- Holds four contact sleeves in the wall of a servo motor, so that its power socket plugs in from outside.
- Datum: the frame's flat outer face at the middle of the pin row. Depths go inward, y to the motor's front.
- Frame: window 13.4 x 9 mm with R2.5 corners, centred at y = -0.5. Round it is a seat 15.6 x 9 mm, 1 mm deep. The wall is 2 to 2.6 mm thick.
- Socket pins: 1 mm, 3.2 mm apart, 3.8 mm deep. A gasket presses on the block's outer face.
- Sleeves: 1.8 mm across, from 0.8 to 5 mm deep, each with a 0.8 mm tail toward the rear, 4.5 mm deep.
- A circuit board's front face stands at y = -2.5, and its edge is 2.8 mm deep.
- Winding parts, with their insulating film, begin 5.35 mm deep.
- 200 V, 17.4 A crest. Resin is cast round the inside at 80 °C.
- 50,000 a year.

Live contacts in a warm motor ask for a stiff, flame-retardant insulator: PBT-GF30 V0, moulded.

The block has three steps. A 1 mm flange rests in the seat, under the gasket. The neck fills the window with 0.05 mm of play a side along the row and 0.1 mm across it. It locates the pins along the row; across it the flange does, with 0.05 mm a side in the seat. The neck ends 2.6 mm deep, so the board's edge passes 0.2 mm below it. The foot goes on to 5.2 mm, clear of the winding, and its 5 mm length brings it up to the board.

Each pin meets a funnel that narrows from 1.8 to 1.1 mm. Below it the sleeve is pressed in from the foot, against a shoulder 0.8 mm deep. Slots 1.2 mm wide let the tails out to the rear. Between sleeves 1.4 mm of plastic remains.

The mould's gate is on one end of the flange. That end stands 0.6 mm back from the seat's wall, so the gate's stub cannot push the block aside.

CAD program (CadQuery, mm):

```python
"""Terminal block."""

import cadquery as cq

CORE_DRAFT = 3
MOULD_DRAFT = 0.5
LEAD_IN = 0.4
WINDOW_W, WINDOW_L, WINDOW_R, WINDOW_Z = 13.4, 9, 2.5, 72.5  # takes the terminal block
WINDOW_SEAT_W, WINDOW_SEAT_DEPTH = 15.6, 1
LAYER_T, LAYERS = 0.35, 120
STACK_L, STACK_Z = LAYER_T * LAYERS, 26
STACK_END = STACK_Z + STACK_L
OUTER_CHEEK_H = 6.5
TERMINAL_FIT = 0.01  # the sleeves bite by their knurls and stop on a shoulder; the resin then fixes them
RING_Z = STACK_END + OUTER_CHEEK_H
POWER_Z = 72
POWER_PITCH = 3.2
POWER_PIN_D = 1
WINDOW_PLAY, NECK_DEPTH, FOOT_DEPTH, FOOT_L = 0.1, 2.6, 5.2, 2 * (RING_Z - POWER_Z)
POWER_SLEEVE_D = 1.8
POWER_SLEEVE_TOP = 0.8
TAIL_D = 0.8
TAIL_DEPTH = 4.5
GATE_ROOM = 0.6  # the neck locates the block along the row; one end of its flange stands back from the seat's wall, for the vestige of the gate
GATE_END = WINDOW_SEAT_W / 2 - GATE_ROOM


def drafted(width, length, radius, center, start, end, draft):
    """A rounded prism from start to end that narrows by draft on its way."""
    outline = cq.Sketch().rect(width, length).vertices().fillet(radius)
    return cq.Workplane("XY", origin=(*center, start)).placeSketch(outline).extrude(end - start, taper=draft)


def round_body(*profile):
    """A body of revolution through the points (diameter, z)."""
    return cq.Workplane("XZ").polyline([(d / 2, z) for d, z in profile]).close().revolve(360, (0, 0, 0), (0, 1, 0))


POWER_PINS = [(k - 1.5) * POWER_PITCH for k in range(4)]  # U, V, W, earth


def terminal_block_body():
    """z = 0 is flush with the frame's face, and the power pins lie along x. The circuit board passes under the neck and meets the foot."""
    middle, length = POWER_Z - WINDOW_Z, WINDOW_L - WINDOW_PLAY
    seat, neck = (WINDOW_SEAT_W - WINDOW_PLAY) / 2, (WINDOW_W - WINDOW_PLAY) / 2
    flange = drafted(seat + GATE_END, length, WINDOW_R, ((GATE_END - seat) / 2, middle), 0, -WINDOW_SEAT_DEPTH, MOULD_DRAFT)
    return (
        flange
        .union(drafted(2 * neck, length - 0.1, WINDOW_R, (0, middle), -WINDOW_SEAT_DEPTH, -NECK_DEPTH, CORE_DRAFT))
        .union(drafted(2 * (neck - 0.15), FOOT_L, 1.2, (0, 0), -NECK_DEPTH, -FOOT_DEPTH, MOULD_DRAFT))
    )


# a funnel for the pin, the sleeve's seat, and a slot for its tail
sleeve_seat = round_body(
    (0, 0),
    (POWER_SLEEVE_D, 0),
    (POWER_PIN_D + 0.1, -LEAD_IN),
    (POWER_PIN_D + 0.1, -POWER_SLEEVE_TOP),
    (POWER_SLEEVE_D - TERMINAL_FIT, -POWER_SLEEVE_TOP),
    (POWER_SLEEVE_D - TERMINAL_FIT, LEAD_IN - FOOT_DEPTH),
    (POWER_SLEEVE_D + LEAD_IN, -FOOT_DEPTH),
    (0, -FOOT_DEPTH),
)
tail_slot = (
    cq.Workplane("XY", origin=(0, -FOOT_L / 2, -FOOT_DEPTH))
    .rect(1.2, FOOT_L)
    .extrude(TAIL_D / 2 - TAIL_DEPTH + FOOT_DEPTH, taper=MOULD_DRAFT)
)

block = terminal_block_body()
for x in POWER_PINS:
    block = block.cut(sleeve_seat.translate((x, 0, 0))).cut(tail_slot.translate((x, 0, 0)))

result = block
```
